Please design the plate that tells an electrician what this transformer is: its ratings, a connection diagram and a table of five voltage settings. It must stay legible for the life of the unit in a dry indoor room, and be readable by someone standing in front.

It lies flat on a painted steel panel, 1.5 mm thick. The panel has four holes for 3 mm rivets, 166 mm apart across and 132 mm apart in height, centred on the plate. The flat field around them is over 400 mm wide and 150 mm high. The plate carries no load. One per unit makes 500 a year.

Nothing loads this plate, so legibility and resistance to corrosion decide it. I use 0.8 mm 5052 aluminium, laser-cut and anodised; the anodised face resists wear and corrosion. A blank plate would tell an electrician nothing, so artwork is printed in black into the open anodic layer before that is sealed, with letters at least 4 mm high so that they read from a metre away. It gives:

- the ratings: three-phase, 7.5 kVA, 60 Hz, 460 V delta to 460Y/266 V;
- the maker's name, the temperature class of the insulation and the clearance that the vents need, which the brief doesn't give and I must have before the artwork is printed;
- a diagram of the tapped delta between H1, H2 and H3, and of the star from X0 to X1, X2 and X3;
- a table of supply voltages, headed "same tap on all three coils". Its rows stand as the taps do on each coil: 437 V, marked "top tap", then 448.5, 460 and 471.5 V, and 483 V, marked "bottom tap".

Four lines of ratings, three for name, class and clearance, and six of table, at a pitch of 7 mm, take 91 mm of the 132 mm between the rivet rows; the diagram stands beside the table.

At 176 × 142 mm the plate reaches 5 mm past the rivet centres on every side. That leaves over 3 mm of metal outside each 3.3 mm hole, and one broad field between the rivets for diagram and table. The corners have a 2 mm radius, because hands will brush them. The plate is flat, so it needs no bending.

The model, in build123d:

```python
"""Rating plate."""

from build123d import *

CORNER_R = 2  # on sheet corners that a hand can meet
PLATE_W = 176
PLATE_H = 142
PLATE_T = 0.8
PLATE_MARGIN = 5
PLATE_RIVET_HOLE = 3.3
SIDES = (-1, 1)
PLATE_RIVETS = [(s * (PLATE_W / 2 - PLATE_MARGIN), u * (PLATE_H / 2 - PLATE_MARGIN)) for s in SIDES for u in SIDES]

with BuildPart() as plate:
    with BuildSketch():
        RectangleRounded(PLATE_W, PLATE_H, CORNER_R)
        with Locations(PLATE_RIVETS):
            Circle(PLATE_RIVET_HOLE / 2, mode=Mode.SUBTRACT)
    extrude(amount=PLATE_T)  # the artwork is printed into the top face's anodic layer, so it has no shape here

result = plate.part
```
